Under the printer's sliding bed carriage, something has to hang down to the drive belt and carry the clamp that grips it.

Take the carriage's underside as height 0 and the belt's centre plane as the side datum; the middle of the clamp is the lengthwise datum. The carriage offers two M4 clearance holes, 22 to the side of the belt plane and 15 each way along the belt.

The clamp is 60 long and has a flat back, 11 from the belt plane on the same side as those holes. Two 2.9 tapping screws enter its back 19 each way, 27.2 below the carriage. The belt run that it grips lies 21.6 below the carriage and pulls with 39 N at most, in either direction.

Pulley and idler come close at the ends of the stroke, so stay within 30 each way. 2,000 a year.

One bend does the job: a foot against the carriage and a leg down beside the belt, in 1.9 mm DC01, laser cut, folded and powder coated.

The leg stands parallel to the belt, so the 39 N acts the way that sheet is stiff, but 12 out from the middle of the sheet. That twists the leg with 39 × 12 = 468 N mm, or 12 N in and out at the clamp's screws, 38 apart. Half the leg's width, 27.2 down, then bends at 12 × 27.2 / (25 × 1.9² / 6) = 22 N/mm², little for DC01.

The pull's tipping moment at the foot is 39 × 21.6 = 842 N mm. Over screws 30 apart that is 28 N each, along the screw. The belt also runs 22 to the side of the screws, which turns the foot with 39 × 22 = 858 N mm: 29 N sideways on each screw. With half the pull, 19.5 N, that makes 35 N across each. Both are little for an M4.

Both legs are 50 wide, which covers the clamp's screws at ±19 and stays inside the room of ±30. The leg is 33 long and runs 5.8 past the screw line. The foot is 19 long. Its holes lie 11 from the leg's outer face, so an M4 nut, about 4 from centre to corner, clears the end of the bend at 3.8.

CAD program (CadQuery, mm):

```python
"""Belt bracket, drawn upside down: z runs down from the carriage's underside.

x runs from the leg's outer face away from the belt, whose centre plane is x = -11; y = 0 is the clamp's middle.
"""

import math

import cadquery as cq

PROFILE = 20  # T-slot profile, series 20, slot 6
HALF = PROFILE / 2
FOOT_H = 15
DECK = FOOT_H + PROFILE  # top of the base
BASE_MID = DECK - HALF
SHEET = 1.9
BEND_R = 1.9
M3_CLEAR = 3.4
M4_CLEAR = 4.5
BLOCK_AXIS = 11
HOLDER_SCREWS = [(-19, -0.8), (19, -0.8)]
Y_ROD_Z = DECK + 7
TABLE_Z = Y_ROD_Z + BLOCK_AXIS
BELT_BRACKET_HOLES = [(11, -15), (11, 15)]


def angle(y0, y1, foot, leg, sheet=SHEET):
    """Sheet bent once along y: the foot lies on z = 0 toward +x, the leg stands on x = 0."""
    bend = sheet + BEND_R
    inner = bend - BEND_R * math.sqrt(0.5)
    outer = bend - bend * math.sqrt(0.5)
    return (
        cq.Workplane("XZ", origin=(0, y1, 0))
        .moveTo(bend, 0)
        .lineTo(foot, 0)
        .lineTo(foot, sheet)
        .lineTo(bend, sheet)
        .threePointArc((inner, inner), (sheet, bend))
        .lineTo(sheet, leg)
        .lineTo(0, leg)
        .lineTo(0, bend)
        .threePointArc((outer, outer), (bend, 0))
        .close()
        .extrude(y1 - y0)
        .edges("(|Z and >X) or (|X and >Z)")
        .fillet(3)
    )


belt_holes = (
    cq.Workplane("XY")
    .pushPoints(BELT_BRACKET_HOLES)
    .circle(M4_CLEAR / 2)
    .extrude(SHEET)
)
holder_holes = (
    cq.Workplane("YZ")
    .pushPoints([(u, TABLE_Z - BASE_MID + v) for u, v in HOLDER_SCREWS])
    .circle(M3_CLEAR / 2)
    .extrude(SHEET)
)

bracket = angle(-25, 25, 19, TABLE_Z - BASE_MID + 5).cut(belt_holes).cut(holder_holes)

result = bracket
```
